The status lamps of a small quadcopter sit on a board inside its body and must show through three arrow-shaped windows in the top shell. Design the piece that carries their light out.

Datum: x from the centre plane, y aft, z up, in mm. The windows are centred at y = 6, 9.5 and 13 and are 4.5, 3.9 and 3.3 wide. Each has its tip 1.25 ahead of its centre, sides from 0.05 to 0.75 behind it, and a blunt rear point 1.25 behind.

The shell's inner seat is flat at z = 16, 6 wide about the centre plane, and runs from y = 4 to 14.8. The outer skin falls aft, from z = 18.2 at y = 2.7 to 17.1 at y = 14.3 on the centre line, and the piece should end flush with it. The board's top is at z = 12.6. The slit round a moving power button begins at y = 15.6. The lamps should not show as bright dots. We need 200,000 a year.

Three loose arrows would each have to be placed and glued, so I join them by a strip under the shell and mould the whole in opal PC. The opal resin scatters the light, so each arrow glows evenly.

The strip is 6 mm wide, 10.8 mm long and 1.2 mm thick. It bears on the seat at z = 16, which gives a flat area for glue around the arrows and sets their height. Its underside, at z = 14.8, stays 2.2 mm above the board, and its end at y = 14.8 is 0.8 mm short of the button's slit.

The arrows are 0.05 mm smaller than their windows all round, so they drop in without forcing and leave no visible gap. Their tops follow the shell's curved skin. All three rise the same way from the strip, so a plain two-part mould frees them, and the gate sits on the strip's end, out of sight.

CAD program (CadQuery, mm):

```python
"""Light guide."""

import math
import cadquery as cq

SEAM = [(-40.4, 12), (-8, 15.1), (26, 12.6)]  # arc between the top shell and what lies under it
BAND = [(13.85, -20.7), (13.3, 2), (11.4, 26)]  # the seam's arc in plan, behind the cheek
RIM_LAND = 0.5
CROWN = [  # station, half width of the middle panel, height of its edge, height of its middle, bulge of the flank
    (-20.7, 6.4, 17.3, 17.8, 0.15),
    (-9, 6.8, 17.9, 18.4, 0.1), (2.7, 6.8, 17.6, 18.2, 0.1), (14.3, 6.3, 16.5, 17.1, 0.1), (26, 5.5, 14.9, 15.5, 0.05)]
TOWER_TOP = 8.3
ARROWS = [(13, 3.2), (9.5, 3.8), (6, 4.4)]  # arrows that fill the light windows: station, width
ARROW_LENGTH, GUIDE_SEAT, GUIDE_W, GUIDE_FROM, GUIDE_TO, GUIDE_T = 2.4, 16, 6, 4, 14.8, 1.2


def both_sides(half):
    """A whole outline from its half at x >= 0."""
    return [*half, *((-x, y) for x, y in reversed(half) if x)]


def on_arc(three, t):
    """Height at t of the circular arc through three points (t, height)."""
    arc = cq.Edge.makeThreePointArc(*(cq.Vector(a, b, 0) for a, b in three))
    centre = arc.arcCenter()
    return centre.y + math.sqrt(arc.radius() ** 2 - (t - centre.x) ** 2)


def half_width(y):
    """Half the width of the top shell."""
    return on_arc([(b, a) for a, b in BAND], y)


def crown_section(row):
    """Wire of the curved top's section at one station."""
    y, ridge_x, ridge_z, top, swell = row
    rim_x, rim_z = half_width(y), on_arc(SEAM, y) + RIM_LAND
    dx, dz = ridge_x - rim_x, ridge_z - rim_z
    length = math.hypot(dx, dz)
    flank_x = (rim_x + ridge_x) / 2 + swell * dz / length
    flank_z = (rim_z + ridge_z) / 2 - swell * dx / length
    return (
        cq.Workplane("XZ", origin=(0, y, 0))
        .moveTo(-rim_x, TOWER_TOP - 1)
        .lineTo(-rim_x, rim_z)
        .threePointArc((-flank_x, flank_z), (-ridge_x, ridge_z))
        .threePointArc((0, top), (ridge_x, ridge_z))
        .threePointArc((flank_x, flank_z), (rim_x, rim_z))
        .lineTo(rim_x, TOWER_TOP - 1)
        .close()
        .val()
    )


def crown():
    """The curved top behind the cheek's corner."""
    return cq.Workplane(obj=cq.Solid.makeLoft([crown_section(row) for row in CROWN]))


def arrow(y, width):
    """Outline of one arrow."""
    half = [(0, y - ARROW_LENGTH / 2), (width / 2, y + 0.1), (width / 2, y + 0.7), (0, y + ARROW_LENGTH / 2)]
    return cq.Workplane("XY", origin=(0, 0, GUIDE_SEAT)).polyline(both_sides(half)).close()


def make_light_guide():
    guide = (
        cq.Workplane("XY", origin=(0, GUIDE_FROM, GUIDE_SEAT - GUIDE_T))
        .box(GUIDE_W, GUIDE_TO - GUIDE_FROM, GUIDE_T, centered=(True, False, False))
        .edges("|Z")
        .fillet(0.5)
    )
    top = crown()
    for y, width in ARROWS:
        guide = guide.union(arrow(y, width).extrude(3).intersect(top))
    return guide


result = make_light_guide()
```
